This ring forms the first chamber of an oil-sealed vane pump: 46 mm bore, 20 mm long, between two flat plates 80 mm across. The rotor is 37.9 mm in diameter, its axis 4 mm left of the chamber's centre. The 0.05 mm gap at the left must be set at assembly and then stay put.

Positions are radius and angle from the chamber's centre, seen from the front, anticlockwise from the right:

- M5 stack screws: 35 mm at 55°, 175°, 295°
- 5 mm dowels: 35 mm at 105°, 340°
- M3 threads in the rear plate: 35.5 mm at 75°, 255°
- 8 mm inlet, front plate: 30.5 mm at 139°
- 4 mm outlet, rear plate: 26.25 mm at 216°
- 3 mm air passage, plate to plate: 26.25 mm at 80°

A relief reed, 24 × 8 mm, covers a 4 mm port at 216°; its M3 screw sits 15 mm to one side. The rotor turns clockwise at 1,400 rpm. Outside is oil at 1 bar, inside vacuum. Make 1,000 yearly.

The gap of 0.05 mm decides the shape. Boring a chamber to that position would be costly, so the ring is made to slide. Its dowel and stack holes are 5.5 mm and its M3 holes 3.4 mm, which gives 0.2 mm of movement each way. The ring is set on a shim, and two sunk M3 screws lock it.

It is cast iron, turned and milled, with ground faces. Iron wears well under oiled vanes, and the faces meet the plates metal to metal, so the length stays exact. A groove 1.15 mm deep in each face squeezes a 1.5 mm O-ring by 23%. It passes outside the ports and inside the screws and dowels, where the thinnest web is about 0.9 mm.

A flat 33 mm from the centre seats the reed. The radial relief port also meets the outlet to the rear plate. From there a groove 1.2 mm deep runs on to 7° before the sealing line, so oil swept ahead of a vane can still escape.

The model, in CadQuery:

```python
"""Long stator, standing on its rear face: z = 0 is at the rear plate, and the top is the front."""

from math import acos, cos, degrees, radians, sin
import cadquery as cq


def polar(r, angle, x=0):
    return (x + r * cos(radians(angle)), r * sin(radians(angle)))


CLEAR = {3: 3.4, 4: 4.5, 5: 5.5, 8: 9}
INLET_BORE = 8
RING_W = 2
RING_SEAT = 1.15
DISC_D = 80
BORE_D = 46
LONG = 20
SHORT = 9
TIE_R = 35
TIE_ANGLES = (55, 175, 295)
TIES = [polar(TIE_R, a) for a in TIE_ANGLES]
DOWELS = [polar(TIE_R, a) for a in (105, 340)]
STATOR_SCREWS = [polar(35.5, a) for a in (75, 255)]  # they hold the stator once its sealing gap is set on a shim
STATOR_SEAT = 5
STATOR_SINK_D = 6
INLET_R, INLET_ANGLE, OUTLET_ANGLE = 30.5, 139, 216
CHANNEL_R, CHANNEL_W = 26.25, 4
RING_R, RING_EYE = CHANNEL_R + CHANNEL_W / 2 + RING_W, INLET_BORE / 2 + RING_W  # the O-rings run round bore, outlet, air passage and inlet
PORT_DEPTH = 10
AIR_ANGLE = 80
AIR_D = 3
RUN_OUT_ANGLE, RUN_OUT_D, RUN_OUT_W, RUN_OUT_DEPTH = 202, 20, 3, 1.2  # groove from the outlet toward the sealing line
RUN_OUT = polar((BORE_D - RUN_OUT_D) / 2 + RUN_OUT_DEPTH, RUN_OUT_ANGLE)
VALVE_FLAT, VALVE_HOLE, VALVE_SCREW, VALVE_THREAD = 33, 4, 15, 6

VALVE = cq.Plane(
    origin=(*polar(VALVE_FLAT, OUTLET_ANGLE), SHORT / 2),
    xDir=(*polar(1, OUTLET_ANGLE + 90), 0),
    normal=(*polar(1, OUTLET_ANGLE), 0),
)


def ring_line(sketch, out=0):
    """The middle line of a stator's O-ring, inside the screws and outside the ports, or a line so far out from it."""
    big, small, angle = RING_R + out, RING_EYE + out, degrees(acos((RING_R - RING_EYE) / INLET_R))
    return (
        sketch.moveTo(*polar(big, angle))
        .threePointArc((-big, 0), polar(big, -angle))
        .lineTo(*polar(small, -angle, INLET_R))
        .threePointArc((INLET_R + small, 0), polar(small, angle, INLET_R))
        .close()
    )


# outside, bore, screw holes and dowel holes
ring = (
    cq.Workplane("XY")
    .circle(DISC_D / 2)
    .circle(BORE_D / 2)
    .pushPoints(TIES + DOWELS)
    .circle(CLEAR[5] / 2)
    .extrude(LONG)
)

# inlet port from the bore, stator screws and air hole, all from the top
port_start = BORE_D / 2 - 2
ring = (
    ring.copyWorkplane(cq.Workplane("XY", origin=(0, 0, LONG)))
    .moveTo(*polar((port_start + INLET_R) / 2, INLET_ANGLE))
    .slot2D(INLET_R - port_start + INLET_BORE, INLET_BORE, INLET_ANGLE)
    .cutBlind(-PORT_DEPTH)
    .pushPoints(STATOR_SCREWS)
    .cboreHole(CLEAR[3], STATOR_SINK_D, LONG - STATOR_SEAT)
    .pushPoints([polar(CHANNEL_R, AIR_ANGLE)])
    .hole(AIR_D)
)

# O-ring grooves; the faces still meet metal to metal
groove = (
    ring_line(ring_line(cq.Workplane("XY"), RING_W / 2), -RING_W / 2)
    .extrude(RING_SEAT)
    .rotate((0, 0, 0), (0, 0, 1), INLET_ANGLE)
)
ring = ring.cut(groove).cut(groove.translate((0, 0, LONG - RING_SEAT)))

run_out = (
    cq.Workplane("XY", origin=(0, 0, (SHORT - RUN_OUT_W) / 2))
    .moveTo(*RUN_OUT)
    .circle(RUN_OUT_D / 2)
    .extrude(RUN_OUT_W)
)
outlet = (
    cq.Workplane("XY")
    .moveTo(*polar(CHANNEL_R, OUTLET_ANGLE))
    .circle(CHANNEL_W / 2)
    .extrude(SHORT / 2)
)
ring = ring.cut(run_out).cut(outlet)

# flat for the valve, with its hole and screw
result = (
    ring.copyWorkplane(cq.Workplane(VALVE))
    .rect(DISC_D, DISC_D)
    .cutBlind(DISC_D / 2)
    .pushPoints([(0, 0)])
    .hole(VALVE_HOLE, 12)
    .pushPoints([(VALVE_SCREW, 0)])
    .hole(3, VALVE_THREAD)
)
```
